Half the rotors of a six-rotor cargo drone turn counter-clockwise seen from above, and each has two folding blades of this hand: 900 a year. The blade swings on a bronze bush, 16 mm across and 12.2 long, whose axis is the datum and lies 42 from the rotor's. Hub plates 14 apart hold it, with 1 mm on each face for washers and a spring, and a stop block stands 18.5 from the datum towards the rotor's axis. A core, moulded earlier round the bush, fills the middle third of the thickness wherever the blade is thicker than 4 mm, and stands on 2.5 mm pips. Two blades lift 255 N at 3,750 rpm; top speed is 4,200 rpm, in sun and rain. Neighbouring rotors are 1,090 apart, so nothing may reach past 503 from the datum.

Speed, more than lift, loads this blade. With about 185 g centred 211 mm from the rotor's axis, 4,200 rpm pulls 7.6 kN. The root is 36 mm wide and 12 thick round the 16 mm bush, so 20 x 12 mm carries it at 32 MPa.

I mould it in PA6-GF30, as a second shot over the core. That keeps each wall to about 4 mm or less, where a solid 12 mm would sink and form voids.

The tip lies 480 mm from the pivot, 23 short of the limit. The chord grows to 72 mm and narrows to 20.5 at the tip. Pitch falls from 16° to 5.5° as the air speed rises. Thickness runs from 8.5 mm at the widest chord to 2 at the tip, deep for a propeller, because twist stiffness holds off flutter. I estimate flutter from 4,900 rpm when warm and damp, which has to be tested. Edges end in 1 mm lands that the mould can fill, and the root's sides lean 1.5° for release.

The model, in CadQuery:

```python
"""Left blade."""

import math
import cadquery as cq

Z = cq.Vector(0, 0, 1)
SIDES = (1, -1)
ROOT_R = 18
ROOT_T = 12
ROOT_FLANK = 16
EYE_D = 16
BLADE_FROM, BLADE_STEP, BLADE_LAND = 16, 29, 0.5
BLADE_ROWS = [  # ahead of the axis, behind it, camber, thickness, pitch angle, droop
    (13, 13, 0, 11, 0, 0), (20, 22, 1, 10.5, 4, 0), (24, 34, 2.2, 9.7, 12, 0), (26, 42, 3, 9, 16, 0.5), (27, 45, 3.2, 8.5, 15.5, 1), (27, 44, 3.1, 8, 14, 1.5),
    (27, 41, 2.8, 7.5, 12.5, 2), (26.5, 37, 2.5, 7, 11, 2.5), (26, 33, 2.2, 6.5, 10, 3), (25.5, 29.5, 2, 6, 9, 3.5), (25, 26, 1.8, 5.5, 8.3, 4), (24, 22.5, 1.6, 5, 7.6, 4.5),
    (23, 19, 1.4, 4.4, 7, 5), (22, 15.5, 1.2, 3.8, 6.5, 5.5), (21, 12, 1, 3.2, 6.1, 6), (18, 9.5, 0.8, 2.6, 5.8, 6.5), (12.5, 8, 0.6, 2, 5.5, 7)]
BLADE_LEAN = math.tan(math.radians(1.5))
CORE_FROM, CORE_RIM, CORE_SHARE = 4, 3, 1 / 3  # where the blade is thicker than this, its middle third is moulded first
CORE_GATE_X = -14.5  # a flat, on which the gate is cut off; the second shot buries what is left of it
CORE_PIPS, PIP_D = [(4, 10), (4, -15), (8, 5), (11, 8)], 2.5  # row and y of the pips on which the core stands in the second mould


def camber_height(k, y):
    ahead, behind, camber, _, pitch, droop = BLADE_ROWS[k]
    u = (ahead - y) / (ahead + behind)
    return y * math.tan(math.radians(pitch)) - droop + 4 * camber * u * (1 - u)


def blade_thickness(k, u):
    """At that share of a row's chord: even at the root, an aerofoil from the fifth row on, with a small land at each edge."""
    foil = min(k / 4, 1)
    fullness = (1 - foil) * (1 - abs(2 * u - 1) ** 3) ** 0.7 + foil * 2.6 * math.sqrt(u) * (1 - u)
    return 2 * BLADE_LAND + (BLADE_ROWS[k][3] - 2 * BLADE_LAND) * fullness


def camber_line(k, start=0, end=1):
    """Points of a row from its leading edge back, each with the half thickness there."""
    ahead, behind, *_ = BLADE_ROWS[k]
    line = []
    for i in range(9):
        u = start + (end - start) * (1 - math.cos(math.pi * i / 8)) / 2
        y = ahead - u * (ahead + behind)
        line.append((cq.Vector(BLADE_FROM + k * BLADE_STEP, y, camber_height(k, y)), blade_thickness(k, u) / 2))
    return line


def blade_section(line, share=1):
    over, under = ([p + Z * (s * half * share) for p, half in line] for s in SIDES)
    return cq.Wire.assembleEdges([
        cq.Edge.makeSpline(over, parameters=list(range(9))), cq.Edge.makeLine(over[-1], under[-1]),
        cq.Edge.makeSpline(under[::-1], parameters=list(range(9))), cq.Edge.makeLine(under[0], over[0])])


def blade_root(inset=0, z=0):
    r = ROOT_R - inset
    return cq.Workplane("XY", origin=(ROOT_FLANK / 2, 0, z)).slot2D(ROOT_FLANK + 2 * r, 2 * r)


def blade_body():
    root = cq.Solid.makeLoft([blade_root(abs(z) * BLADE_LEAN, z).val() for z in (-ROOT_T / 2, 0, ROOT_T / 2)], True)
    foil = cq.Solid.makeLoft([blade_section(camber_line(k)) for k in range(len(BLADE_ROWS))])
    return cq.Workplane(obj=root).union(cq.Workplane(obj=foil))


def core_plate():
    sections = []
    for k, (ahead, behind, *_) in enumerate(BLADE_ROWS):
        chord = ahead + behind
        if thick := [y / chord for y in range(CORE_RIM, int(chord) - CORE_RIM + 1) if blade_thickness(k, y / chord) >= CORE_FROM]:
            sections.append(blade_section(camber_line(k, thick[0], thick[-1]), CORE_SHARE))
    beyond_gate = cq.Workplane("XY").box(100, 100, 100, centered=(False, True, True)).translate((CORE_GATE_X, 0, 0))
    return (
        blade_root(CORE_RIM, -CORE_SHARE * ROOT_T / 2)
        .extrude(CORE_SHARE * ROOT_T)
        .intersect(beyond_gate)
        .union(cq.Workplane(obj=cq.Solid.makeLoft(sections, True)))
    )


def core_pips():
    return (
        cq.Workplane("XY", origin=(0, 0, -2 * ROOT_T))
        .pushPoints([(BLADE_FROM + k * BLADE_STEP, y) for k, y in CORE_PIPS])
        .circle(PIP_D / 2)
        .extrude(4 * ROOT_T)
    )


def make_left_blade():
    # blades are conditioned, weighed on a moment scale and kept in pairs; the heavier tip is sanded until a pair agrees within 20 g mm
    return (
        blade_body()
        .cut(core_plate())
        .cut(core_pips())
        .cut(cq.Workplane("XY").cylinder(2 * ROOT_T, EYE_D / 2))
    )


result = make_left_blade()
```
